Two satellite antennas stand on a drone's front corners, and each needs a foot. The antenna is 26 mm across, weighs 18 g and has a spigot of 22.9 x 9 mm underneath. Its thin lead ends in an MMCX plug that passes a 6 mm hole.

Datum is the top of a 1.2 mm cover sheet with a 10.5 mm hole. Directly below it lies a 7 mm thick pad, tapped M10 x 1 right through. The lead goes down through that thread.

Leave at least 12 mm of height under the spigot for the lead to bend. The foot is screwed in by hand, and the antenna must come off without disturbing it. Vibration, rain and spray. 300 a year.

Everything here is round, so the base is turned from 6061 bar and anodised. It is 30 mm across and 26 high. A 23 mm bore takes the spigot and leaves 14 mm below it for the lead.

The M10 x 1 stem reaches 8 mm below the cover's top, and its 6 mm bore passes the plug. A neck of 8.6 mm lets the shoulder seat on the sheet.

An M3 set screw at 20 mm height bears on the spigot, so the antenna lifts out alone. The wall is 3.5 mm there, which gives the screw its thread. Six flutes, 1 mm deep, give fingers a grip. They start 8 mm up, and the set screw sits on a land between two of them.

The model, in OpenSCAD:

```openscad
// Antenna base.

$fn = 96;

ANTENNA_BASE_D = 30;
ANTENNA_BASE_H = 26;
ANTENNA_D = 26;
ANTENNA_SCREW_Z = 20;
FLUTES = 6;
FLUTE = [6.35, 1, 8];
eps = 0.01;

// Revolves [diameter, z] corners about z.
module turned(profile) {
    rotate_extrude()
        polygon([for (p = profile) [p[0] / 2, p[1]]]);
}

ANTENNA_BASE_OUTSIDE = [
    [8.6, -8], [10, -7.3], [10, -2], [8.6, -2], [8.6, 0],
    [ANTENNA_BASE_D - 1, 0], [ANTENNA_BASE_D, 0.5],
    [ANTENNA_BASE_D, ANTENNA_BASE_H - 4], [ANTENNA_D + 1, ANTENNA_BASE_H]
];
// the way passes the MMCX plug of the antenna's lead
ANTENNA_BASE_INSIDE = [
    [ANTENNA_D - 3, ANTENNA_BASE_H], [ANTENNA_D - 3, 3], [6, 3], [6, -8]
];
FLUTE_R = (ANTENNA_BASE_D + FLUTE[0]) / 2 - FLUTE[1];

difference() {
    turned(concat(ANTENNA_BASE_OUTSIDE, ANTENNA_BASE_INSIDE));

    for (i = [0 : FLUTES - 1])
        rotate([0, 0, i * 360 / FLUTES])
            translate([FLUTE_R, 0, FLUTE[2]])
                cylinder(d = FLUTE[0], h = ANTENNA_BASE_H);

    translate([0, ANTENNA_BASE_D / 2 + eps, ANTENNA_SCREW_Z])
        rotate([90, 0, 0])
            cylinder(d = 3, h = 4 + eps);
}
```
